In a clock that counts its blows, this toothed lever drops by one step for each hour to be struck, up to twelve, and is then lifted back one tooth a blow.

Datum: its pivot, seen from behind, angles anticlockwise from horizontal. It is fixed on a pipe with a 3.97 mm seat. A separate feeler on the same pipe sets the drop, 2.25 degrees an hour, and is timed to this lever by a 1 mm pin at 4.2 mm, 90 degrees. The lifting finger turns about a point 39.5 mm out at 8.1 degrees and reaches 2.4 mm. The holding hook's beak stands 37.5 mm out at 0.3 degrees; once the last tooth is gathered, it drops 1.9 mm in under the lower end, deeper than between the teeth, and so stops the strike. A spring presses down with 0.2 N, 4.5 mm out and 1.2 mm above the 8 degree line. A stop pin meets the lower end 36 mm out. While the lever is up, its upper end holds back the 1 mm pin of the repeat stop, which blocks the repeat during a strike, 35.8 mm out at 36.3 degrees.

It lies between 1.3 and 3.0 mm from the plate. Dry, hardly oiled; 300 a year.

One tooth must equal one hour, so the pitch is 2.25 degrees. The finger works 3.5 pitches above the hook, so twelve teeth to gather and four to span that distance make 16.

The tips lie on a 37.5 mm radius, where the finger enters 0.42 mm, and the teeth are 0.8 mm deep, so it clears the roots. Each tooth has a radial face below, for finger and hook to bear on, and a slope above that pushes the hook aside as the lever rises.

I cut it from 1.2 mm spring steel sheet, which resists wear at the tips and fits the room in front of the plate. The toothed band is 3 mm deep, with plain ends: the lower for the hook to drop under and for the stop pin, the upper for the repeat stop's pin. A 2.4 mm arm at 8 degrees joins it to the hub and puts its edge where the spring presses. The hub has a reamed 4 mm hole for the pipe and a small lug with a 0.985 mm hole that grips the timing pin.

CAD program (OpenSCAD, mm):

```openscad
// Rack.

$fn = 96;

function polar(centre, radius, angle) = centre + radius * [cos(angle), sin(angle)];

function bearing(a, b) = atan2(b[1] - a[1], b[0] - a[0]);

O = [0, 0];
UNDER = 0.015;
PIN_D = 1;
PIN_HOLE = PIN_D - UNDER;
BARREL = [84, 0.4];
BARREL_PINION = [12, 0.4];
SECOND = [88, 0.3];
PINION = [10, 0.3];
PIN_WHEEL = [80, 0.3];

function apart(wheel, pinion) = (wheel[0] + pinion[0]) * wheel[1] / 2;

AT_STRIKE_BARREL = [18, 53];
AT_STRIKE_SECOND = polar(AT_STRIKE_BARREL, apart(BARREL, BARREL_PINION), 81);
AT_PIN = polar(AT_STRIKE_SECOND, apart(SECOND, PINION), 90);
AT_GATHERING = polar(AT_PIN, apart(PIN_WHEEL, PINION), 126);
RACK_T = 1.2;
AT_RACK = [-26, 92];
LEVER_SEAT = 4;
HUB_R = 3;
RACK_PITCH = 2.25;
RACK_TEETH = 16;
RACK_DEEP = 0.8;
PALLET_R = 2.4;
PALLET_IN = 0.42;
RACK_R = norm(AT_GATHERING - AT_RACK) - PALLET_R + PALLET_IN;
RACK_END = bearing(AT_RACK, AT_GATHERING) - 3.5 * RACK_PITCH;
RACK_TOP = RACK_END + RACK_TEETH * RACK_PITCH;
RACK_STEADY = [4.2, 90];
ARM_W = 2.4;
ARC_STEPS = 48;

steady = polar(O, RACK_STEADY[0], RACK_STEADY[1]);
inner = RACK_R - 3;
tooth = [
    [RACK_R, 0],
    [RACK_R, 0.25],
    [RACK_R - RACK_DEEP, 1.4],
    [RACK_R - RACK_DEEP, RACK_PITCH]
];
teeth = [
    for (k = [0 : RACK_TEETH - 1], p = tooth)
        polar(O, p[0], RACK_END + k * RACK_PITCH + p[1])
];
inner_arc = [
    for (i = [0 : ARC_STEPS])
        polar(O, inner, RACK_TOP + (RACK_END - RACK_TOP) * i / ARC_STEPS)
];

// A round-ended bar between the points.
module link(width, a, b) {
    hull() {
        translate(a) circle(d = width);
        translate(b) circle(d = width);
    }
}

module rack() {
    polygon(concat(teeth, inner_arc));
}

module hub() {
    circle(r = HUB_R);
}

linear_extrude(height = RACK_T)
    difference() {
        union() {
            rack();
            link(ARM_W, O, polar(O, inner + 0.4, 8));
            hub();
            link(3, O, steady);
        }
        circle(d = LEVER_SEAT);
        translate(steady) circle(d = PIN_HOLE);
    }
```
